A rubber track is tensioned by pushing its front idler forward, and this is the sliding member between the idler's fork and the tension screw. It runs in a fixed channel 248 mm long, 46.2 mm wide and 46.2 mm high inside, with 4 mm radii in the upper corners. With x = 0 at the channel's rear end, the fork's back plate stands at x 280, and must be able to move 32 mm back and 10 mm forward. The screw has a 42 mm round head, 6 mm thick, behind the slide; fully back, it must not reach the lock nut, which ends at x -4. The idler's axle lies 122 mm ahead of the back plate and 24 mm above the channel's middle. It pushes back with up to 4.2 kN and down with 1.9 kN. Yearly need: 600, in mud and grit.

The idler hangs well in front of its guide, so the slide is a beam as much as a push rod. Fully forward, the axle is 164 mm ahead of the channel's mouth, and the moment there is 1.9 × 164 − 4.2 × 24 = 211 N m.

Square tube of 45 × 45 × 4 in S235 has a section modulus of about 7,700 mm³. It sees roughly 27 MPa in bending and 7 MPa from the push. The outside leaves 1.2 mm of play for paint and grit, and the tube's 6 mm corners clear the channel's 4 mm radii.

I make it 230 mm long. At least 188 mm then stay in the channel, so the play lets it tilt by less than half a degree. Fully back, the screw's head still stops about 16 mm short of the lock nut.

Both ends are square and take welded parts, but a saw cut alone isn't enough. Fully back, the fork's plate meets the channel's mouth, and a 4 mm fillet weld behind the plate would stop the slide about 3 mm short of its 32 mm. The front end's outer edge therefore has a 3 mm bevel at 45° all round, which leaves 1 mm of the wall against the plate, and the weld in it must be ground flush with the tube. So must the weld round the screw's head: its ledge is only 1.5 mm wide at the middle of each side, and it runs inside the channel with 0.6 mm of room.

The part in build123d (millimetres):

```python
"""Tension slide. Here x = 0 is its own rear end, which stands at x 50 from the channel's rear end; y and z are 0 on the tube's axis."""

import math
from build123d import *

TUBE, TUBE_WALL, TUBE_R = 50, 3, 6
TRACK_Y = 535
BEAM_W = 110
BEAM_IN = TRACK_Y - BEAM_W / 2
FOOT_T = 12
SLIDE = 45
SLIDE_WALL = 4
SLIDE_X = (190, 420)
SLIDE_BEVEL = 3  # at the front end, for a weld flush with the tube
DRIVE_Y = 409
RAIL_Y = 370
RAIL_X = (-502, 355)
CORNER_ANGLE = 30
FRONT_X = 540
CORNER_L = (FRONT_X - RAIL_X[1]) / math.cos(math.radians(CORNER_ANGLE))
FRONT_HALF = RAIL_Y - CORNER_L * math.sin(math.radians(CORNER_ANGLE))
LOW_HALF = BEAM_IN - FOOT_T
CRANK_X = -292
CRANK_PITCH = 460
LOWER_ARM = (-160, -130)
LINK_H = 30
HANGER_H = 40
EYE_R = 18
DECK_X = 110
BRIDGE_HALF = 150
TUBES = {
    "Tension slide": dict(start=0, end=SLIDE_X[1] - SLIDE_X[0], h=SLIDE, w=SLIDE, wall=SLIDE_WALL),
    "Rail": dict(start=0, end=RAIL_X[1] - RAIL_X[0], mitres=(0, -CORNER_ANGLE / 2)),
    "Corner tube": dict(start=0, end=CORNER_L, mitres=(CORNER_ANGLE / 2, (CORNER_ANGLE - 90) / 2)),
    "Front tube": dict(start=-FRONT_HALF, end=FRONT_HALF, mitres=((90 - CORNER_ANGLE) / 2, (CORNER_ANGLE - 90) / 2)),
    "Upper cross tube": dict(start=-DRIVE_Y, end=DRIVE_Y),
    "Lower cross tube": dict(start=-LOW_HALF, end=LOW_HALF),
    "Link": dict(start=-EYE_R, end=CRANK_PITCH + EYE_R, h=LINK_H, wall=2, r=3),
    "Hanger": dict(start=-EYE_R, end=DECK_X + BRIDGE_HALF - CRANK_X - LOWER_ARM[0], h=HANGER_H),
}


def polar(r, degrees):
    return r * math.cos(math.radians(degrees)), r * math.sin(math.radians(degrees))


def box_tube(start, end, h=TUBE, w=TUBE, wall=TUBE_WALL, r=TUBE_R, mitres=(0, 0)):
    """Rectangular tube along x, its ends mitred in plan."""
    with BuildPart() as tube:
        with BuildSketch(Plane.YZ.offset(start - w)):
            RectangleRounded(w, h, r)
            RectangleRounded(w - 2 * wall, h - 2 * wall, r - wall, mode=Mode.SUBTRACT)
        extrude(amount=end - start + 2 * w)
        split(bisect_by=Plane((start, 0, 0), z_dir=(*polar(1, mitres[0]), 0)), keep=Keep.TOP)
        split(bisect_by=Plane((end, 0, 0), z_dir=(*polar(1, mitres[1]), 0)), keep=Keep.BOTTOM)
    return tube.part


with BuildPart() as slide:
    add(box_tube(**TUBES['Tension slide']))
    chamfer(slide.faces().sort_by(Axis.X)[-1].outer_wire().edges(), SLIDE_BEVEL)

result = slide.part
```
